- The post holds a small notched stud, against which a robot's base axis is zeroed.
- Heights are from the floor, distances from the turning axis.
- Seat: an upright flat on the base casting, 254.5 mm out, between heights 39 and 66. At height 39 a ledge of the casting runs out under it. Screws and pins may go into it.
- Stud: M5 thread, pointing outward, at height 474 on the post's centre line.
- A sheet-metal drum, 268 mm in inner radius, surrounds the post. It must come off without touching it. The stud's head, 12 mm across, stands out through an 18 mm hole in the drum.
- The turning column passes overhead at height 520.
- A feeler presses on the stud with about 3 N, toward the axis. What counts is the stud's place sideways; it must return to it after the post has been off.
- 200 a year.

What matters is sideways position, so the post is a flat plate standing square to the feeler: wide in the direction that is measured, thin in the other. It is laser cut from 10 mm S235, 76 mm wide at the foot and 30 mm at the top. The 3 N bend it toward the axis by less than 0.1 mm, which changes the notch's depth but not its angle.

Two 6 mm dowels, 54 mm apart, bring it back to within 0.16 mm of its place; two M6 screws between them only clamp. The dowels have 0.01 mm of play up and down in the plate and the stud stands 420 mm above them, so it can lean by 0.01 × 420 / 54 = 0.08 mm to either side, and from one side to the other is 0.16 mm. To take out this play, the post's top is pushed to the right, seen from outside, while the screws are tightened, at the first fitting and at every later one. Their heads are sunk 6 mm, because the drum is close. The plate's outer face lies 264.5 mm out, and at the foot's corners that is √(264.5² + 38²) = 267.2 mm, 0.8 mm inside the drum. Dowel hole, slot and stud thread are made in one set-up, since their relation is the zero.

Only the left dowel, seen from outside, has a round hole. With two round holes and 0.01 mm of play the post would go on only if their spacing agreed with the pins' within 0.01 mm. So the right one stands in a slot, 6.01 mm wide and 7 mm long, with its length toward the other: the spacing may be out by almost 0.5 mm, and the post leans no further, since the slot is no wider than the hole. The foot ends at height 40, 1 mm above the ledge. If it went right down to the ledge, an edge cut a tenth too low would keep the dowels out of their holes.

The model, in CadQuery:

```python
"""Notch post, lying flat: X is sideways, Y is the height from the floor, and Z points outward from the seat, which lies 254.5 mm from the turning axis."""

import cadquery as cq

CLEARANCE = {6: 6.6}
DOWEL_PLAY = 0.01
FOOT_HEIGHT = 38
DRUM_SCREW_HEIGHT = 54
A1_GAUGE_HEIGHT = 474
POST_SHEET = 10
POST_SOLE = FOOT_HEIGHT + 2  # 1 mm above the casting's ledge
POST_FOOT = 76
POST_DOWEL = (6, 20)
POST_SLOT = (7, POST_DOWEL[0] + DOWEL_PLAY)  # length and width; the second dowel stands in it and only keeps the post upright
POST_OUTLINE = [(-POST_FOOT / 2, POST_SOLE), (POST_FOOT / 2, POST_SOLE), (15, A1_GAUGE_HEIGHT + 14), (-15, A1_GAUGE_HEIGHT + 14)]
POST_BOLTS, POST_PINS = ([(side * y, DRUM_SCREW_HEIGHT) for side in (-1, 1)] for y in (11, 27))

post = (
    cq.Workplane("XY")
    .polyline(POST_OUTLINE).close()
    .extrude(POST_SHEET)
    .edges("|Z").edges("<Y").fillet(2)
    .edges("|Z").edges(">Y").fillet(10)
)

# slot, screws, dowel hole and notch
post = (
    post.faces(">Z").workplane(origin=(0, 0, 0))
    .pushPoints(POST_PINS[1:]).slot2D(*POST_SLOT).cutThruAll()
    .pushPoints(POST_BOLTS).cboreHole(CLEARANCE[6], 11, POST_SHEET - 4)
    .pushPoints(POST_PINS[:1]).hole(POST_DOWEL[0] + DOWEL_PLAY)
    .pushPoints([(0, A1_GAUGE_HEIGHT)]).hole(5)
)

result = post
```
